The crank of a table coffee grinder is lifted off whenever the user changes the grind. This part holds it down and is undone by fingers alone. Datum: the crank arm's top face, on the shaft's axis.

Interfaces:
- The shaft ends in an M5 × 0.8 stud, 8 mm long above the datum, with a thread run-out at its root.
- The arm is flat to 7.7 mm from the axis. On one side it then climbs steeply, and its top runs outward 9 mm above the datum.
- A wave washer, 10 mm across and 0.5 mm thick when flat, lies on the arm around the stud.

Someone leaning on the crank can pull this part upward with 1.3 kN. It must clamp the arm firmly, cover the stud, and look finished, as it is the centre of the grinder's top. Dry kitchen, 20,000 a year.

Fingers need something to hold above the climbing arm, and that sets the height. The knurled band, 15.6 mm across, sits 11 to 12.9 mm up, clear of the arm's 9 mm, and a dome closes the top at 17.6 mm.

The seat is 13.8 mm across, inside the arm's flat. A recess 10.5 mm wide and 0.6 mm deep swallows the flattened washer, so the nut's rim bears directly on the arm while the washer keeps some spring in the joint.

The mouth is countersunk at 90° to clear the stud's run-out. The cone is set out 8.6 mm wide at the seat's plane, and the recess leaves it 7.4 mm wide at its floor. About 5.6 mm of full thread engages, seven pitches. The hole is drilled to 12 mm and tapped to 9.5 mm, which leaves the tap room in a blind hole. The narrowest neck, 8.4 mm outside, carries 1300/36 mm² = 36 MPa.

It is all round work, so it is turned and knurled from free-cutting steel bar, then tumbled and blackened.

The part in FreeCAD (millimetres):

```python
"""Cap nut."""

from math import radians, sin, tan

import FreeCAD as App
import Part
from FreeCAD import Vector

STUD_D = 5
CAP_H, BAND_R, BAND_FROM, BAND_TO, KNURL_TEETH, KNURL_DEPTH = 17.6, 7.8, 11, 12.9, 48, 0.25
CAP_NUT = [(6.9, 0, 0), (6.9, 2.6, 2), (4.2, 2.6, 0.3), (4.2, 6, 0.3), (5.3, 7, 0.8), (5.3, 7.9, 0.3), (6.4, 8.9, 0.8), (6.4, 9.7, 0.3),
           (BAND_R, BAND_FROM, 0.3), (BAND_R, BAND_TO, 0.3), (6.8, BAND_TO, 0.3), (6.8, CAP_H, 4.2), (0, CAP_H, 0)]
CAP_THREAD_L, CAP_HOLE_DEPTH, CAP_TAP_DRILL, CAP_MOUTH = 9.5, 12, 4.2, 8.6  # the mouth clears the run-out of the shaft's M5 thread
CAP_RECESS_D, CAP_RECESS_DEPTH = 10.5, 0.6  # for a wave washer


def line_of(rows):
    """The closed line through rows of (x, y, corner radius)."""
    points = [Vector(x, 0, y) for x, y, _ in rows]
    edges = []
    here = points[0]
    for before, corner, after, row in zip(points, points[1:], points[2:] + points[:1], rows[1:]):
        radius = row[2]
        if radius == 0:
            edges.append(Part.LineSegment(here, corner).toShape())
            here = corner
            continue
        back = (before - corner).normalize()
        ahead = (after - corner).normalize()
        half = back.getAngle(ahead) / 2
        setback = radius / tan(half)
        start, end = corner + back * setback, corner + ahead * setback
        middle = corner + (back + ahead).normalize() * (radius / sin(half) - radius)
        edges.append(Part.LineSegment(here, start).toShape())
        edges.append(Part.Arc(start, middle, end).toShape())
        here = end
    edges.append(Part.LineSegment(here, points[0]).toShape())
    return Part.Wire(edges)


def turned(rows):
    """A solid of revolution about Z."""
    profile = Part.Face(line_of([(*row, 0)[:3] for row in rows]))
    return profile.revolve(Vector(0, 0, 0), Vector(0, 0, 1), 360)


tap_r = CAP_TAP_DRILL / 2
cap = turned([(0, CAP_HOLE_DEPTH + tap_r / tan(radians(59))), (tap_r, CAP_HOLE_DEPTH), (tap_r, CAP_THREAD_L), (STUD_D / 2, CAP_THREAD_L),
              (STUD_D / 2, (CAP_MOUTH - STUD_D) / 2), (CAP_MOUTH / 2, 0), *CAP_NUT])
recess = Part.makeCylinder(CAP_RECESS_D / 2, CAP_RECESS_DEPTH)
diamond = Part.makePolygon([
    Vector(BAND_R + KNURL_DEPTH, 0, BAND_FROM - 1),
    Vector(BAND_R, KNURL_DEPTH, BAND_FROM - 1),
    Vector(BAND_R - KNURL_DEPTH, 0, BAND_FROM - 1),
    Vector(BAND_R, -KNURL_DEPTH, BAND_FROM - 1),
    Vector(BAND_R + KNURL_DEPTH, 0, BAND_FROM - 1),
])
groove = Part.Face(diamond).extrude(Vector(0, 0, BAND_TO - BAND_FROM + 1))
knurl = [groove.rotated(Vector(0, 0, 0), Vector(0, 0, 1), 360 * i / KNURL_TEETH) for i in range(KNURL_TEETH)]

result = cap.cut(recess).cut(knurl)
Part.show(result)
```
